We need the panel through which the user reaches the enclosure's port and switches. Take x from the box's middle, y from its front, z from its underside.

The controller board ends at y 465.8. It carries a USB-C receptacle (8.34 x 2.56 mm) at x 39.5, z 13.3, and two slide switches whose 2 mm square knobs reach y 469.7 at z 13.8: one centred on x −20 with 2 mm of travel, one on x 64.5 with 6 mm. A snap-in rocker needs a hole of 8.5 x 13.5 at x 6.5, z 18.5. A cable clip needs a 3.2 mm hole at x 39.5, z 25.

The box's rear face is at y 512, open from x −54 to 100 up to z 66, with M3 threads at (−59.5, 33), (23, 71.5) and (105.5, 33). The floor's top is z 1 and is cut away behind y 467.

Cooling air leaves here too; no opening for it over 5 mm. Loads are finger pressure only. Quantity: 4,000 a year.

The board stops 46 mm short of the rear face, so the panel has to be a recess. I fold it from one 0.8 mm galvanised sheet, punched on the turret and bent on the brake; 4,000 a year does not call for a die.

The back wall stands at y 466.2 to 467, 0.4 mm behind the board, so the knobs stand 2.7 mm out of it. Two side walls and a top run back to the rear face. There they turn out into 10.5 mm rims that lap the box and take the three screws.

The knob slots are 7 x 5 and 11 x 5 mm, which leaves 1.5 mm beyond each end of the travel. The USB opening is 10 x 4 mm.

Most of the rest of the back wall is filled with hexagons 3.1 mm across flats, at 3.5 by 4 mm pitch. That opens about 59 % of the vented area.

CAD program (CadQuery, mm):

```python
"""Port panel."""

import math

import cadquery as cq

DEPTH = 512
T, THIN = 1, 0.8  # the box's floor; this panel's sheet
M3_CLEAR = 3.6
BOARD = 1.6
RECESS_X, RECESS_Y, RECESS_Z, RECESS_RIM = (-54, 100), 467, 66, 10.5
RECESS_SCREWS = [(RECESS_X[0] - 5.5, 33), (sum(RECESS_X) / 2, RECESS_Z + 5.5), (RECESS_X[1] + 5.5, 33)]
VENT, VENT_PITCH = 3.1, (3.5, 4)
STANDOFF = 10
PORT_Z = STANDOFF + BOARD + 1.7
USB_X, FAN_SWITCH_X, MUTE_X, ROCKER = 39.5, 64.5, -20, (6.5, 18.5)


def upright(y):
    """The plane that faces the front at y; sketches on it are in x and z."""
    return cq.Workplane("XZ", origin=(0, y, 0))


def folded(origin, way, length, start, wall):
    """Sheet that runs from start along the back, out along the wall and on into the rim.

    The profile's x is along Y, and the sheet runs over length along way.
    """
    inner, outer = THIN, 2 * THIN  # bend radii
    low, high = wall - THIN / 2, wall + THIN / 2
    return (
        cq.Workplane(cq.Plane(origin=origin, xDir=(0, 1, 0), normal=way))
        .moveTo(RECESS_Y - THIN, start)
        .lineTo(RECESS_Y - THIN, high - outer)
        .tangentArcPoint((outer, outer))
        .lineTo(DEPTH - inner, high)
        .tangentArcPoint((inner, inner))
        .lineTo(DEPTH, wall + RECESS_RIM)
        .lineTo(DEPTH + THIN, wall + RECESS_RIM)
        .lineTo(DEPTH + THIN, low + outer)
        .tangentArcPoint((-outer, -outer))
        .lineTo(RECESS_Y + inner, low)
        .tangentArcPoint((-inner, -inner))
        .lineTo(RECESS_Y, start)
        .close()
        .extrude(length)
    )


def vent_field(x, z, blanks=()):
    """Middles of the staggered hexagons within x and z, outside the blank patches."""
    across, high = (int((b - a) / pitch) + 1 for (a, b), pitch in zip((x, z), VENT_PITCH))
    spots = [(x[0] + i * VENT_PITCH[0], z[0] + (j + i % 2 / 2) * VENT_PITCH[1]) for i in range(across) for j in range(high)]
    return [(u, v) for u, v in spots if v <= z[1] and not any(a < u < b and c < v < d for a, b, c, d in blanks)]


left, right, top = RECESS_X[0] + 0.5, RECESS_X[1] - 0.5, RECESS_Z - 0.5
middle = (left + right) / 2

panel = (
    folded((0, 0, T), (0, 0, 1), top - 2 - T, -middle, -left)
    .union(folded((0, 0, top - 2), (0, 0, -1), top - 2 - T, middle, right))
    .union(folded((left + 2, 0, 0), (1, 0, 0), right - left - 4, top - 10, top))
)

# the rim's mitred corners
corners = upright(DEPTH)
for x, s in ((left, -1), (right, 1)):
    for corner in (
        [(2.5, -2), (RECESS_RIM, -2), (RECESS_RIM, RECESS_RIM - 0.6), (2.5, 1.9)],
        [(-2, 2.5), (-2, RECESS_RIM), (RECESS_RIM - 0.6, RECESS_RIM), (1.9, 2.5)],
    ):
        corners = corners.polyline([(x + s * u, top + v) for u, v in corner]).close()
panel = panel.union(corners.extrude(-THIN))

panel = panel.cut(upright(DEPTH).pushPoints(RECESS_SCREWS).circle(M3_CLEAR / 2).extrude(-THIN))

# USB-C receptacle
usb = upright(RECESS_Y).moveTo(USB_X, PORT_Z).rect(10, 4).extrude(THIN).edges("|Y").fillet(1)
ports = (
    upright(RECESS_Y)
    .moveTo(USB_X, 25)
    .circle(1.6)  # for the cable clip
    .moveTo(FAN_SWITCH_X, PORT_Z + 0.7)
    .rect(11, 5)
    .moveTo(MUTE_X, PORT_Z + 0.7)
    .rect(7, 5)
    .moveTo(*ROCKER)
    .rect(8.5, 13.5)
    .extrude(THIN)
)
panel = panel.cut(usb).cut(ports)

vents = (
    upright(RECESS_Y + 1)
    .pushPoints(vent_field((-47, 94), (6, 60), [(-3, 75, 0, 31), (-27, 0, 0, 23)]))
    .polygon(6, VENT / math.cos(math.pi / 6))  # VENT is across the flats
    .extrude(3)
)
result = panel.cut(vents, clean=False)
```
